- Job: the driven gear of a spur pair in a flat case beside a robot's wrist, on the way to the tool flange.
- Datum: the back of a taper roller bearing's inner ring, against which the gear is clamped.
- Shaft: 15.01 mm, with a 5 x 5 x 22 key from 0 to 22 mm. The seat ends at 23 mm; an M12 x 1 lock nut, with a face 17 mm across, bears at 25 mm.
- Mate: 52 teeth, module 2.5, 20° pressure angle, 10 mm wide from 13 to 23 mm, 105 mm between centres.
- Room: a 35 mm bore from 0 to 11 mm, then a radius of 45 mm up to the cover at 25 mm. A recess in the cover, 32 mm across and 5.5 mm deep, clears the nut and the end of a hub.
- Load: 21 N m at peak, both ways; 4200 rpm, in grease.
- It must come off the shaft by hand.
- 1500 a year.

The centre distance settles the teeth: 2 x 105 / 2.5 - 52 = 32. The pitch circle is 80 mm and the tips are 85 mm across, 2.5 mm inside the case. The toothed rim covers the mate's 13 to 23 mm and stays 2 mm off the case's floor and the cover.

At a radius of 40 mm, 21 N m is 525 N. Over 10 mm of face this bends the teeth by about 60 MPa. Reversals at 4200 rpm wear flanks more than they break teeth, so I use 16MnCr5, case-hardened after hobbing.

A 28 mm hub runs the whole 25 mm from bearing to nut, so one nut clamps gear and bearings together. The seat ends 2 mm earlier, so the nut bears on the hub and not on the shaft. The bore is ground to 15.02 mm, which slides. The keyway is broached right through and leaves 4.2 mm of hub over it.

The model, in FreeCAD:

```python
"""Side pinion. z runs along the shaft toward the nut; the bearing's back, the brief's 0, is at z = 74."""

import math
import FreeCAD as App
import Part
from FreeCAD import Vector

Z = Vector(0, 0, 1)
ORIGIN = Vector()
SEAT = 0.01
LEAD = 0.5
KEY_PROUD = {5: 2, 6: 2.5, 8: 2, 10: 3}  # by width, after DIN 6885; the hub's keyway is 0.3 deeper


def evenly(count, first=0):
    return [first + k * 360 / count for k in range(count)]


SMALL_KEY = (5, 5, 22)
SMALL_BEVEL = dict(module=2, teeth=22, face=9, bore=15, hub=25, front=18, back=42, key=SMALL_KEY)
SIDE_MODULE, SIDE_TEETH, SIDE_GEAR_Y, SIDE_HUB, SIDE_HUB_Y = 2.5, (52, 32), (87, 97), 28, (74, 99)


def polar(radius, angle):
    return Vector(radius * math.cos(math.radians(angle)), radius * math.sin(math.radians(angle)), 0)


def turned(hole, hub, tip, start, end, gear_start, gear_end, turn):
    """A lathe's work about z, with its seam at the angle turn."""
    fillet = 1
    bend = fillet * math.sqrt(0.5)
    centre = hub + fillet
    rim = Part.makePolygon([
        Vector(centre, 0, gear_start),
        Vector(tip, 0, gear_start),
        Vector(tip, 0, gear_end),
        Vector(centre, 0, gear_end),
    ])
    upper = Part.Arc(
        Vector(centre, 0, gear_end),
        Vector(centre - bend, 0, gear_end + fillet - bend),
        Vector(hub, 0, gear_end + fillet),
    ).toShape()
    sleeve = Part.makePolygon([
        Vector(hub, 0, gear_end + fillet),
        Vector(hub, 0, end - LEAD),
        Vector(hub - LEAD, 0, end),
        Vector(hole + LEAD, 0, end),
        Vector(hole, 0, end - LEAD),
        Vector(hole, 0, start + LEAD),
        Vector(hole + LEAD, 0, start),
        Vector(hub - 2, 0, start),
        Vector(hub, 0, start + 2),
        Vector(hub, 0, gear_start - fillet),
    ])
    lower = Part.Arc(
        Vector(hub, 0, gear_start - fillet),
        Vector(centre - bend, 0, gear_start - fillet + bend),
        Vector(centre, 0, gear_start),
    ).toShape()
    profile = Part.Face(Part.Wire(rim.Edges + [upper] + sleeve.Edges + [lower]))
    return profile.revolve(ORIGIN, Z, 360).rotated(ORIGIN, Z, turn)


def keyway(d, key, start, end):
    floor = d / 2 + KEY_PROUD[key[0]] + 0.3
    return Part.makeBox(floor, key[0], end - start, Vector(0, -key[0] / 2, start))


def half_tooth(module, teeth, radius, backlash):
    """Half the angle, in degrees, that a 20 degree involute tooth spans at a radius."""
    involute = lambda angle: math.tan(angle) - angle
    pressure, pitch_radius = math.radians(20), module * teeth / 2
    rolled = math.acos(min(pitch_radius * math.cos(pressure) / radius, 1))
    return math.degrees((math.pi * module / 2 - backlash) / (2 * pitch_radius) + involute(pressure) - involute(rolled))


def tip_radius(module, teeth):
    return module * (teeth / 2 + 1)


def spur_gaps(module, teeth, start, end, backlash=0.06):
    """The gaps of a spur gear about z, with a tooth on +x."""
    root, tip = module * (teeth / 2 - 1.25), tip_radius(module, teeth) + 0.1
    foot = module * teeth / 2 * math.cos(math.radians(20))
    left, right = [
        [polar(r, side * (180 / teeth - half_tooth(module, teeth, r, backlash))) for r in (root, foot, (foot + tip) / 2, tip)]
        for side in (1, -1)
    ]
    outside = Vector(tip + module, 0, 0)
    edges = [
        Part.makeLine(left[0], left[1]),
        Part.Arc(*left[1:]).toShape(),
        Part.makeLine(left[3], outside),
        Part.makeLine(outside, right[3]),
        Part.Arc(*right[:0:-1]).toShape(),
        Part.makeLine(right[1], right[0]),
        Part.makeLine(right[0], left[0]),
    ]
    gap = Part.Face(Part.Wire(edges)).extrude(Z * (end - start))
    gap.translate(Z * start)
    return [gap.rotated(ORIGIN, Z, angle) for angle in evenly(teeth, 180 / teeth)]


teeth = SIDE_TEETH[1]

(start, end), hub, hole, tip = SIDE_HUB_Y, SIDE_HUB / 2, SMALL_BEVEL["bore"] / 2 + SEAT, tip_radius(SIDE_MODULE, teeth)

# the seam lies in a tooth gap and within the keyway, so that it splits no face
wheel = turned(hole, hub, tip, start, end, *SIDE_GEAR_Y, 180 / teeth)
wheel = wheel.cut(keyway(SMALL_BEVEL["bore"], SMALL_KEY, start, end))
wheel = wheel.cut(spur_gaps(SIDE_MODULE, teeth, *SIDE_GEAR_Y))

result = wheel
Part.show(result)
```
